Each arm of a six-rotor drone ends in a round aluminium root, 44 mm outside, that lies between two flat hub plates 48 mm apart. Two of these pieces per arm, 52 mm apart along it, join the root to both plates and pass on the rotor's lift: the worse loaded one takes 2.1 kN square to the plates. Measured from the arm's axis, the 2 mm plates have holes for M4 screws at 22 mm on either side. At 16.5 mm on one side the lower plate has a hole for a 3 mm dowel at every piece, the upper plate at only two of the twelve. On the other side the root itself has a 3.1 mm hole, level with its axis, at the middle of each piece. The arm must not turn or slide while it is being fixed. Twelve go into a drone, 3,600 a year.

The load goes straight from a round root into two flat plates, so I make a plain block that fills the space: 48 mm high, 54 mm wide and 10 mm thick, milled from 6061 flat bar.

The bore is 44.2 mm, which leaves 0.1 mm all round for adhesive, with a small lead-in on one face. An M3 screw from the side holds the arm in place while the bond cures. Above and below the bore only 1.9 mm of metal is left, but the plates lie directly on it there.

The M4 threads sit out at 22 mm, where the block is solid beside the bore, and are 11 mm deep. If only the two screws of one plate pull, each carries about 1 kN. A reamed 3 mm hole at 16.5 mm takes the dowel that sets the arm's direction before any screw is tightened.

The model, in FreeCAD:

```python
"""Root block. Bonded round the root of an arm and screwed to both hub plates; origin on the arm's axis."""

import FreeCAD as App
import Part
from FreeCAD import Vector

PLATE_Z = 24
ROOT_SEAT_D = 44
ROOT_BLOCK_T = 10
ROOT_BLOCK_W = 54
ROOT_SCREW_Y, ROOT_TAP, ROOT_DOWEL_Y = 22, 11, 16.5
LOCATOR_D = 3
GLUE_GAP = 0.2
DOWEL_FIT = 0.02

X = Vector(1, 0, 0)
Y = Vector(0, 1, 0)
Z = Vector(0, 0, 1)


def pointed(d, depth, mouth, direction):
    """A blind hole that ends in a 118 degree drill point."""
    bore = Part.makeCylinder(d / 2, depth, mouth, direction)
    point = Part.makeCone(d / 2, 0, 0.3 * d, mouth + direction * depth, direction)
    return bore.fuse(point)


def lead_in(d, size, mouth, direction):
    """The cone that chamfers the mouth of a hole; direction points out of the hole."""
    return Part.makeCone(d / 2, d / 2 + size, size, mouth - direction * size, direction)


ROOT_BLOCK_BORE = ROOT_SEAT_D + GLUE_GAP


block = Part.makeBox(
    ROOT_BLOCK_T, ROOT_BLOCK_W, 2 * PLATE_Z,
    Vector(-ROOT_BLOCK_T / 2, -ROOT_BLOCK_W / 2, -PLATE_Z),
)
corners = [e for e in block.Edges if abs(e.BoundBox.XLength - ROOT_BLOCK_T) < 0.01]
block = block.makeFillet(1.5, corners)

block = block.cut(Part.makeCylinder(ROOT_BLOCK_BORE / 2, 2 * ROOT_BLOCK_T, Vector(-ROOT_BLOCK_T, 0, 0), X))
block = block.cut(lead_in(ROOT_BLOCK_BORE, 0.3, Vector(ROOT_BLOCK_T / 2, 0, 0), X))

for side in (1, -1):
    for y in (-ROOT_SCREW_Y, ROOT_SCREW_Y):
        block = block.cut(pointed(4, ROOT_TAP, Vector(0, y, side * PLATE_Z), Z * -side))

block = block.cut(
    Part.makeCylinder((LOCATOR_D - DOWEL_FIT) / 2, 2 * PLATE_Z, Vector(0, ROOT_DOWEL_Y, -PLATE_Z), Z)
)
block = block.cut(Part.makeCylinder(3 / 2, ROOT_BLOCK_W, Vector(0, 0, 0), Y * -1))

result = block.removeSplitter()
Part.show(result)
```
